Patients climb onto our tilt trainer over a fixed steel step, often in socks, and the step is wiped down daily. Design the tread that covers its deck.

Take the centre of the deck's round opening as datum. The opening has a radius of 293 mm, and a drum moves inside it. The deck reaches 447 mm to each side. Its rear edge runs straight across, 20 mm ahead of the datum. Its front edge is an arc of 890 mm radius, centred 280 mm behind the datum. Four flush screws with 11.2 mm heads hold the deck, 350 mm ahead of the datum and 130 and 390 mm to each side. They must stay reachable with the tread in place.

The load is one person of 150 kg. We need 30 a year.

The tread needs grip, a wipeable surface and access to four screws. Rubber sheet gives the first two, and at 30 a year it is cut flat from stock with no mould.

I make it 4 mm thick and glue it down over its whole area, so it has no loose edge to trip on. The outline follows the deck but stays 2 mm inside it all round: 890 mm wide, with a front arc of 888 mm and an opening of 295 mm radius. A mat laid slightly off then still doesn't hang over the opening where the drum moves.

Four 16 mm holes stand over the deck screws. They clear the 11.2 mm heads by 2.4 mm all round, so a mat laid 2 mm off still leaves the heads free, and the step can be unscrewed without peeling the mat off. Holes of 12 mm would leave only 0.4 mm: the same mat would cover the heads' edges by 1.6 mm and have to be lifted there before a screw came out.

The part in OpenSCAD (millimetres):

```openscad
// Step mat.

$fn = 96;

CROSS_Y = -350;
STEP_X = 447;
STEP_Y = -490;
STEP_BOW = 890;
STEP_REAR = -20;
MAT_T = 4;
SKIRT_T = 2;
STEP_ANGLE = asin(STEP_X / STEP_BOW);
STEP_CENTRE = [0, STEP_Y + STEP_BOW * cos(STEP_ANGLE)];
WELL_R = 293;
DECK_POSTS = [for (x = [130, 390], s = [1, -1]) [s * x, CROSS_Y]];
KEY_HOLE = 16;  // in the mat, over each deck screw; clears its head even if the mat is laid 2 mm off

module step_outline(inset) {
    difference() {
        intersection() {
            translate(STEP_CENTRE)
                circle(STEP_BOW - inset, $fn = 1440);
            translate([-(STEP_X - inset), STEP_REAR - inset - STEP_BOW])
                square([2 * (STEP_X - inset), STEP_BOW]);
        }
        circle(WELL_R + inset, $fn = 720);
    }
}

linear_extrude(MAT_T)
    difference() {
        step_outline(SKIRT_T);
        for (p = DECK_POSTS)
            translate(p)
                circle(d = KEY_HOLE);
    }
```
